Fixed half of a lamp's lowest joint. Datum: the pivot axis and the parting plane.

- Its neck points down in the parting plane and ends 25.5 mm from the pivot, on a collar. A hollow M13 x 1 stud engages it by 7 mm and pulls with 6 kN.
- The moving half meets it with 64 pointed face teeth, 60 degrees, between 22 and 25.6 mm diameter. Only the teeth may touch.
- An M6 screw on the pivot axis reaches 9.8 mm past the parting plane and pulls with 1.1 kN.
- A 4 x 14 mm dowel, 8 mm from the pivot and 90 degrees from the neck, must stand out 7 mm to limit the arm. It takes about 310 N sideways.
- Two 2.4 mm leads come up the neck in a bought oval bush, 6.4 x 4 mm, and go round the screw to the moving half.

The set joint holds 5 N m. We need 1,500 a year, out of 9,000 joint halves that share one outline.

With 9,000 halves sharing an outline, a forging die pays, so this is a hot forging in brass CW617N, milled, drilled, tapped and nickel plated. The dome is 29 mm across and 11 mm deep, with 4 degrees of draft on its rim band.

The boss stands 0.25 mm below the parting plane and the rim 0.15 mm, so the screw's pull goes into the teeth. The M6 thread runs through the full depth of the boss.

The vee that cuts the tooth gaps is 1.2 mm high, at 60 degrees. At their outer ends the teeth measure 1.09 mm from root to crest, so a vee 1 mm high would leave a skin up to 0.1 mm thick over every gap, and the teeth couldn't mesh. The moving half's designer is asked for the same 1.2 mm vee.

A full ring of space for the leads would leave no metal for the dowel. The chamber's centre line therefore sweeps only 200 degrees, 5 mm wide and 6.5 mm deep, on the side away from it. The dowel sits nearly 7 mm deep in solid brass, with 3 mm between its hole and the screw's. A slightly smaller pilot hole runs 0.6 mm deeper, for the reamer.

The oval passage joins neck and chamber below the teeth, so the leads never touch them.

The part in CadQuery (millimetres):

```python
"""Shoulder rear half. The halves part at z = 0, the pivot is the z axis, and the neck, which points down in the lamp, lies along +x."""

from math import asin, cos, degrees, radians, sin, tan
import cadquery as cq

teeth = 64
tooth = 360 / teeth
dowel_d = 4
dowel_l = 14
knuckle_d, knuckle_h, band_h, flat_d, forge_draft = 29, 11, 3, 17, 4
cap_d, cap_at, cap_step = 22, 9, 0.8  # the raised ring round the wing screw
neck_d, neck_length, lip_d = 15, 25.5, 16
bead_d, bead_at, bead_w, bead_root_d = 17.5, 22, 3, 16.5  # the neck swells straight to the bead, which leaves wall round its thread
rim_gap, neck_relief = 0.3, 0.5
chamber_d, chamber_depth, boss_d, boss_relief = 21, 6.5, 11, 0.25
teeth_bore, teeth_d, tooth_angle, tooth_crest = 22, 25.6, 60, 0.55  # pointed face teeth, which cannot land crest on crest
neck_thread = 13
pitch = 1
neck_thread_depth = 8.5
neck_bore, neck_floor = neck_thread - pitch, 15.5
passage_w, passage_h, passage_z, passage_end = 6.4, 4, -3.4, 9.5  # a closed oval takes the leads under rim and teeth
pivot_thread = 6
chamber_r, chamber_w = (chamber_d + boss_d) / 4, (chamber_d - boss_d) / 2
gap_ends = teeth_bore / 2 - 0.1, teeth_d / 2 + 0.1
gap_slope = degrees(asin(tan(radians(tooth / 4)) / tan(radians(tooth_angle / 2))))  # the roots aim at the centre, so the flanks bear all along
stop_at = 90
half_chamber = (170, 200)
dowel_pilot = dowel_d - 0.2, dowel_l / 2 + 0.6  # drilled before the reamer


def polar(radius, angle):
    return radius * cos(radians(angle)), radius * sin(radians(angle))


def knuckle_forging():
    """The dome and beaded neck that all halves share."""
    r = knuckle_d / 2
    dome = (
        cq.Workplane("XZ")
        .moveTo(cap_d / 2 + 0.2, -cap_at)
        .lineTo(cap_d / 2, -cap_at - cap_step)
        .lineTo(flat_d / 2, -knuckle_h)
        .lineTo(0, -knuckle_h)
        .lineTo(0, 0)
        .lineTo(r, 0)
        .lineTo(r - band_h * tan(radians(forge_draft)), -band_h)
        .tangentArcPoint((cap_d / 2 + 0.2, -cap_at), relative=False)
        .close()
        .revolve(360, (0, 0, 0), (0, 1, 0))
    )
    neck = (
        cq.Workplane("XY")
        .moveTo(bead_at + bead_w / 2, lip_d / 2)
        .lineTo(neck_length, lip_d / 2)
        .lineTo(neck_length, 0)
        .lineTo(boss_d / 2 - 2, 0)
        .lineTo(boss_d / 2, neck_d / 2)
        .lineTo(r - 1, neck_d / 2)
        .lineTo(bead_at - bead_w / 2, bead_root_d / 2)
        .threePointArc((bead_at, bead_d / 2), (bead_at + bead_w / 2, lip_d / 2))
        .close()
        .revolve(360, (0, 0, 0), (1, 0, 0))
    )
    return dome.union(neck)


def tooth_gap():  # a vee along +x, with the cutter's round ends
    h, (start, end) = 1.2, gap_ends  # higher than the teeth, so that no skin is left over the gaps
    w = h * tan(radians(tooth_angle / 2))
    cone = cq.Solid.makeCone(0, w, h, angleDegrees=180)
    return (
        cq.Workplane("YZ", origin=(start, 0, 0))
        .polyline([(0, 0), (w, h), (-w, h)])
        .close()
        .extrude(end - start)
        .union(cone.moved(cq.Location((start, 0, 0), (0, 0, 1), 90)))
        .union(cone.moved(cq.Location((end, 0, 0), (0, 0, 1), -90)))
        .rotate((0, 0, 0), (0, 1, 0), gap_slope)
    )


def knuckle_half():
    """All but the chamber and the holes for pivot and dowel."""
    # the rim, which hides the teeth, and room in the neck for the other half
    rim = cq.Workplane("XY", origin=(0, 0, -rim_gap / 2)).circle(knuckle_d / 2 + neck_relief).extrude(knuckle_h)
    crown = cq.Workplane("XY", origin=(0, 0, tooth_crest)).circle(teeth_d / 2).extrude(-band_h)
    # the bosses stand clear, and a smooth lip keeps the leads off the teeth
    bore = cq.Workplane("XY", origin=(0, 0, -boss_relief)).circle(teeth_bore / 2).extrude(knuckle_h)
    body = knuckle_forging().cut(rim).union(crown).cut(bore)

    # a quarter tooth off the neck, so that like halves mesh in a straight line
    gap = tooth_gap().val()
    gaps = [gap.moved(cq.Location((0, 0, 0), (0, 0, 1), tooth / 4 + i * tooth)) for i in range(teeth)]
    body = cq.Workplane(obj=body.val().cut(*gaps).clean())

    neck_end = cq.Workplane("YZ", origin=(neck_length, 0, 0))
    passage = (
        cq.Workplane("YZ", origin=(neck_floor, 0, 0))
        .center(0, passage_z)
        .slot2D(passage_w, passage_h)
        .extrude(passage_end - neck_floor)
    )
    return (
        body.cut(neck_end.circle(neck_thread / 2).extrude(-neck_thread_depth))
        .cut(cq.Workplane("YZ", origin=(neck_length, 0, 0)).circle(neck_bore / 2).extrude(neck_floor - neck_length))
        .cut(passage)
    )


def arc_pocket(start, sweep, depth):
    inner, outer = chamber_r - chamber_w / 2, chamber_r + chamber_w / 2
    middle, end = start + sweep / 2, start + sweep
    return (
        cq.Workplane("XY")
        .moveTo(*polar(outer, start))
        .threePointArc(polar(outer, middle), polar(outer, end))
        .tangentArcPoint(polar(inner, end), relative=False)
        .threePointArc(polar(inner, middle), polar(inner, start))
        .tangentArcPoint(polar(outer, start), relative=False)
        .close()
        .extrude(-depth)
    )


result = (
    knuckle_half()
    .cut(arc_pocket(*half_chamber, chamber_depth))
    .pushPoints([polar(chamber_r, stop_at)])
    .hole(dowel_d, dowel_l / 2)
    .pushPoints([polar(chamber_r, stop_at)])
    .hole(*dowel_pilot)
    .pushPoints([(0, 0)])
    .hole(pivot_thread)
)
```
